- Front half of a two-stage fan's duct. It holds the first motor and leads air to its rotor.
- Datum: fan axis and the joint face with the rear half.
- Outside: 40 mm square, 23 long; four M3 screws pass through on a square of 32.
- Rear half: two recesses, 5.5 across and 1.8 deep, round the screw holes at upper right and lower left, seen from the front.
- Motor: a bearing tube 8 across and 6 long, bonded in, with its shoulder 4.5 in front of the joint. Room behind the joint for 2.5 mm near the axis.
- Rotor: 37 across the tips, from 6.5 to 21.8 in front of the joint.
- Four 0.7 mm leads leave the motor's base toward the right side, 30° below level. At the joint they turn back into a channel in the rear half, whose floor lies 20 from the axis, square to their way out.
- Fire class V-0. 60,000 a year.

The rotor needs a stiff, round duct, so I mould it in PBT-GF30 V0. Two square flanges sit on a tube, tied by four corner ribs. Pockets between them keep the walls even, and four slides form them.

The bore is 37.9 mm just inside the mouth and narrows by 0.6° of draft, which leaves at least 0.3 mm round the tips. At the mouth it flares into the corners, where the square has material to spare.

Three webs carry the motor base. Two are 1.8 thick. The third is 4.4 thick, with a groove 2.2 wide for the leads. The motor's socket is 8.3 across, with six ribs that grip the 8 mm tube by 0.06 and centre it while the epoxy sets in the space between. The socket reaches 1.5 past the joint, to hold the tube's full length. Two 5.2 mm spigots centre the rear half.

The part in FreeCAD (millimetres):

```python
"""Inlet housing."""

import FreeCAD as App
import Part
from FreeCAD import Vector
from math import cos, radians, tan

DRAFT = 0.6
FAN, FAN_CORNER, FAN_EDGE, SEAM = 40, 4, 0.3, 0.1
INLET_LENGTH = 23
JOINT_FLANGE, END_FLANGE, TUBE_D = 4, 5, 42
BORE = 38
HOLE_PITCH = 32
FAN_HOLE = 3.4
BELL_H, BELL_FLAT = 3, 38.2  # the inlet's bore flares into the corners
INLET_SEAT, BASE_WALL = 4.5, 1.4  # motor seat above the joint face
WEB, LEAD_WEB, LEAD_ANGLE = 1.8, 4.4, 30  # three webs, one of them grooved
GROOVE_W, GROOVE_H, GROOVE_END, LEAD_R, LEAD_WINDOW = 2.2, 2, 21.5, 8, 3.4
SPIGOT_D, SPIGOT_H = 5.2, 1.5
STEM_D = 8
STEM_L = 6
CUP_H = 14
BOND, GRIP, RIB_W = 0.3, 0.06, 1.2  # on the stem's diameter: room for epoxy, and the grip of six ribs that centre it
HUB_D = 24


def slope(height):
    return height * tan(radians(DRAFT))


def turned(*points):
    """A solid of revolution about z through (radius, height) points."""
    corners = [Vector(r, 0, z) for r, z in points]
    profile = Part.Face(Part.makePolygon(corners + corners[:1]))
    return profile.revolve(Vector(0, 0, 0), Vector(0, 0, 1), 360)


def about_z(body, angle):
    return body.rotated(Vector(0, 0, 0), Vector(0, 0, 1), angle)


def block(x, y, height, z=0):
    """A box centred on the z axis, standing on height z."""
    return Part.makeBox(x, y, height, Vector(-x / 2, -y / 2, z))


def edges_at(body, z):
    """The edges that lie at height z."""
    return [e for e in body.Edges if all(abs(v.Z - z) < 1e-5 for v in e.Vertexes)]


def ribbed(seat, d):
    """The room for a glued part of diameter d, with six ribs that centre it; seat gives its shape at any diameter."""
    room = seat(d + BOND)
    for angle in (0, 60, 120):
        room = room.cut(about_z(block(2 * d, RIB_W, CUP_H), angle))
    # the core's seam lies between two ribs, so each rib keeps a single face
    return room.fuse(about_z(seat(d - GRIP), 30))


def housing_outside(length):
    """Two square flanges on a tube, tied by four corner ribs. z runs from the joint face to the open end."""
    top, out = length - END_FLANGE, FAN * 0.75
    lean = 2 * slope(out - TUBE_D / 2)
    waist = turned(
        (TUBE_D / 2, JOINT_FLANGE + lean / 2),
        (out, JOINT_FLANGE - lean / 2),
        (out, top + lean / 2),
        (TUBE_D / 2, top - lean / 2),
    )
    for angle in (45, 135):
        rib = block(2 * out, 2 * FAN_CORNER * cos(radians(45)), length)
        waist = waist.cut(about_z(rib, angle))
    body = block(FAN, FAN, length)
    body = body.makeFillet(FAN_CORNER, [e for e in body.Edges if e.BoundBox.ZLength > length / 2])
    body = body.makeChamfer(FAN_EDGE, edges_at(body, length))
    body = body.makeChamfer(SEAM, edges_at(body, 0))
    return body.cut(waist)


def stem(d):
    """Outside of the motor's bearing tube"""
    return Part.makeCylinder(d / 2, STEM_L)


length = INLET_LENGTH
seat = INLET_SEAT

hub = HUB_D / 2
under, boss = seat - BASE_WALL, STEM_D / 2 + BASE_WALL
bell = Part.makeCone(BORE / 2 - 0.2, FAN / 2, BELL_H, Vector(0, 0, length - BELL_H)).common(
    block(BELL_FLAT, BELL_FLAT, BELL_H, length - BELL_H)
)
hollow = Part.makeCone(hub - BASE_WALL + slope(under), hub - BASE_WALL, under)
hollow = hollow.makeFillet(BASE_WALL / 3, edges_at(hollow, under))
bore = Part.makeCone(BORE / 2 - slope(length), BORE / 2, length)
part = housing_outside(length).cut(bell).cut(bore)

# webs, which meet those of the other half as fixed vanes, and the hollow motor base
base = Part.makeCone(hub + slope(seat), hub, seat)
for turn, thick in ((0, LEAD_WEB), (120, WEB), (240, WEB)):
    profile = Part.makePolygon([
        Vector(hub - 1, -thick / 2, 0),
        Vector(hub - 1, thick / 2, 0),
        Vector(hub - 1, thick / 2 - slope(seat), seat),
        Vector(hub - 1, -thick / 2 + slope(seat), seat),
        Vector(hub - 1, -thick / 2, 0),
    ])
    web = Part.Face(profile).extrude(Vector(BORE / 2 - hub + 1, 0, 0))
    base = base.fuse(about_z(web, turn))
part = part.fuse(about_z(base, -LEAD_ANGLE)).cut(hollow)
part = part.fuse(Part.makeCylinder(boss, STEM_L, Vector(0, 0, seat - STEM_L)))
part = part.cut(ribbed(stem, STEM_D).translated(Vector(0, 0, seat - STEM_L)))

# the leads drop through the base and lie in the broad web
window = Part.makeCylinder(LEAD_WINDOW / 2, seat, Vector(LEAD_R, 0, 0))
groove = Part.makeBox(GROOVE_END - LEAD_R, GROOVE_W, GROOVE_H, Vector(LEAD_R, -GROOVE_W / 2, 0))
part = part.cut(about_z(window, -LEAD_ANGLE)).cut(about_z(groove, -LEAD_ANGLE))

# two spigots on the inlet half centre the outlet half, and the four fan screws clamp both
for p in (HOLE_PITCH / 2, -HOLE_PITCH / 2):
    part = part.fuse(Part.makeCylinder(SPIGOT_D / 2, 2 * SPIGOT_H, Vector(p, p, -SPIGOT_H)))
screw = turned(
    (0, -2 * SPIGOT_H),
    (FAN_HOLE / 2, -2 * SPIGOT_H),
    (FAN_HOLE / 2, JOINT_FLANGE),
    (FAN_HOLE / 2 + slope(length - JOINT_FLANGE), length),
    (0, length),
)
for x in (-HOLE_PITCH / 2, HOLE_PITCH / 2):
    for y in (-HOLE_PITCH / 2, HOLE_PITCH / 2):
        part = part.cut(screw.translated(Vector(x, y, 0)))

result = part.removeSplitter()
Part.show(result)
```
